An add-on circuit board sits on top of a teaching robot; this part carries it and hides its underside. Datum: the deck, at the centre of the screw square, x forward, y left.

- Board underside at z = 5, top at 6.6. Its outline has 7.3 mm radius lobes round four holes on a 50 mm square, hollow sides of 28 mm radius, centred at x = ±49.9, and notches with floors at y = ±23, 17.5 mm wide there and 23 mm at the mouth.
- M3 screws pass through board and support into the deck. The board must float 0.4 mm each way until its plug is home.
- That USB-C plug, 8.25 x 2.4 mm, goes down through the centre.
- A USB-C port under the board, 8.94 mm wide, from z = 1.84, looks out to the left at x = -16.9 and runs from y = 25.9 to 33.2.
- Keep clear of deck sockets, 10 x 5 mm at y = ±27, and a flush display disc of 31.5 mm radius at x = 55.5, of which only the outer 1.5 mm may be covered.
- Pressed by fingers; 2,000 a year.

I make it a shallow ABS tray that follows the board's outline, moulded with its open side up.

The rim stands 0.2 mm off the board and is 1.1 mm thick, level with the board's top so no edge shows. In the notches that puts it at y = 24.3, 0.2 mm short of the deck sockets. On the display side its middle ends at x = 23.2, 0.8 mm from the disc; the two lobes there reach about 0.6 mm over the disc's edge.

The floor is 1.3 mm thick, which leaves 0.5 mm under the side port. Four 6.6 mm bosses rise to z = 5 and carry the board at its screws, so finger pressure goes straight to the deck. Their holes are 3.8 mm, which gives an M3 screw the 0.4 mm of float; the tray shifts with the board, since the rim leaves only 0.2 mm between them.

A slot of 12.3 x 6.6 mm passes the plug with room for that float. The gap in the rim for the side port is 9.4 mm wide at its foot, and its sides lean 3 degrees because the mould's halves shut on each other there. The corner between floor and walls is rounded by 0.65 mm.

The part in FreeCAD (millimetres):

```python
"""Accessory support. Stands on the deck at z = 0."""

import math
import FreeCAD as App
import Part
from FreeCAD import Vector

DECK_Z = 74
DRAFT, SHUT_OFF = 1, 3                                      # a face beside which a mould's halves shut on each other leans more
PORT_X, INSERT_PITCH, DECK_SOCKET_Y = -2, 50, 27
INSERTS = [(PORT_X + i * INSERT_PITCH / 2, j * INSERT_PITCH / 2) for i in (1, -1) for j in (1, -1)]
USB_W = 8.34
USB_T = 2.56
SOCKET_W = 5
PCB_T = 1.6
ACC_Z, ACC_LOBE_R, ACC_HOLLOW_R = 79, 7.3, 28               # the accessory board
ACC_TOP = ACC_Z + PCB_T
ACC_HOLE_D = 3.8                                            # it floats on its screws until its plug has found the port
SUPPORT_RIM, SUPPORT_PLAY, SUPPORT_FLOOR = 1.1, 0.2, 1.3
NOTCH_Y = DECK_SOCKET_Y - SOCKET_W / 2 - 0.2 - SUPPORT_RIM - SUPPORT_PLAY       # the support stays 0.2 inside the deck sockets
NOTCH_FLOOR, NOTCH_MOUTH = 17.5, 23
ACC_PORT, ACC_PORT_L = (-16.9, 29.55), 7.3                  # its own USB-C port, beneath it, looks out through a gap in the support's rim
SLOPE = math.tan(math.radians(DRAFT))


def post(d, tip, root, draft=DRAFT):
    """A round boss or core pin, d across at its tip and growing toward its root."""
    wide = d + 2 * abs(root - tip) * math.tan(math.radians(draft))
    return Part.makeCone(d / 2, wide / 2, abs(root - tip), Vector(0, 0, tip), Vector(0, 0, root - tip))


def rib(length, width, tip, root, draft=DRAFT):
    """A wall, length by width at its tip and growing toward its root."""
    grow = 2 * abs(root - tip) * math.tan(math.radians(draft))
    sections = []
    for l, w, z in ((length, width, tip), (length + grow, width + grow, root)):
        x, y = l / 2, w / 2
        sections.append(Part.makePolygon([Vector(-x, -y, z), Vector(x, -y, z), Vector(x, y, z), Vector(-x, y, z), Vector(-x, -y, z)]))
    return Part.makeLoft(sections, True, True)


def arc_points(x, y, radius, start, end):
    """Start, middle and end of an arc about (x, y); angles in radians."""
    return [(x + radius * math.cos(a), y + radius * math.sin(a)) for a in (start, (start + end) / 2, end)]


def accessory_outline(grow=0, z=0):
    """Four lobes, two hollow sides that clear the display, and two notches that clear the deck sockets."""
    h, r = INSERT_PITCH / 2, ACC_LOBE_R + grow
    lobe = Vector(h, h, 0)
    centre = Vector(h + math.sqrt((ACC_HOLLOW_R + ACC_LOBE_R) ** 2 - h * h), 0, 0)
    touch = lobe + (centre - lobe).normalize() * r
    waist = centre.x - ACC_HOLLOW_R + grow
    lean = math.atan2(NOTCH_MOUTH / 2 - NOTCH_FLOOR / 2, h + ACC_LOBE_R - NOTCH_Y)
    setback = math.tan(math.pi / 4 - lean / 2)

    # the arcs of one quarter: lobe, notch mouth, notch floor
    quarter = [
        [(touch.x, touch.y), (h + r, h), (h, h + r)],
        arc_points(NOTCH_MOUTH / 2 + 3.5 * setback, h + ACC_LOBE_R - 3.5, 3.5 + grow, math.pi / 2, math.pi - lean),
        arc_points(NOTCH_FLOOR / 2 - 3.2 * setback, NOTCH_Y + 3.2, 3.2 - grow, -lean, -math.pi / 2),
    ]
    half = quarter + [[(-x, y) for x, y in reversed(arc)] for arc in reversed(quarter)]

    edges = []
    for side in (1, -1):
        arcs = [[Vector(side * x, side * y, z) for x, y in arc] for arc in half]
        for i, arc in enumerate(arcs):
            if i > 0:
                edges.append(Part.LineSegment(arcs[i - 1][2], arc[0]).toShape())
            edges.append(Part.Arc(*arc).toShape())
        end = arcs[-1][2]
        edges.append(Part.Arc(end, Vector(-side * waist, 0, z), Vector(end.x, -end.y, z)).toShape())
    return Part.Wire(edges)


ACC_HOLES = [(x - PORT_X, y) for x, y in INSERTS]


def side_port_gap():
    """The gap in the support's rim; its sides lean by the shut-off angle."""
    gap = rib(USB_W + 1.1, ACC_PORT_L + 3, SUPPORT_FLOOR, ACC_TOP - DECK_Z + 1, SHUT_OFF)
    return gap.translated(Vector(*ACC_PORT, 0))


def slot(length, width, height):
    """A round-ended slot, length overall, standing on z = 0."""
    x, r = (length - width) / 2, width / 2
    outline = Part.Wire([
        Part.LineSegment(Vector(-x, -r, 0), Vector(x, -r, 0)).toShape(),
        Part.Arc(Vector(x, -r, 0), Vector(x + r, 0, 0), Vector(x, r, 0)).toShape(),
        Part.LineSegment(Vector(x, r, 0), Vector(-x, r, 0)).toShape(),
        Part.Arc(Vector(-x, r, 0), Vector(-x - r, 0, 0), Vector(-x, -r, 0)).toShape(),
    ])
    return Part.Face(outline).extrude(Vector(0, 0, height))


seat, top = ACC_Z - DECK_Z, ACC_TOP - DECK_Z
p = Part.makeLoft([accessory_outline(SUPPORT_PLAY + SUPPORT_RIM - top * SLOPE, 0), accessory_outline(SUPPORT_PLAY + SUPPORT_RIM, top)], True, True)
p = p.cut(Part.makeLoft([accessory_outline(SUPPORT_PLAY - 0.07, SUPPORT_FLOOR), accessory_outline(SUPPORT_PLAY, top)], True, True))
p = p.multiFuse([post(6.6, seat, 0.5).translated(Vector(x, y, 0)) for x, y in ACC_HOLES]).removeSplitter()
floor_edges = [e for e in p.Edges if all(abs(v.Z - SUPPORT_FLOOR) < 0.01 for v in e.Vertexes)]
p = p.makeFillet(SUPPORT_FLOOR / 2, floor_edges)
for x, y in ACC_HOLES:
    p = p.cut(post(ACC_HOLE_D, 0, seat).translated(Vector(x, y, 0)))
p = p.cut(slot(USB_W + 4, USB_T + 4, top))                          # for the plug
p = p.cut(side_port_gap())

result = p.removeSplitter()
Part.show(result)
```
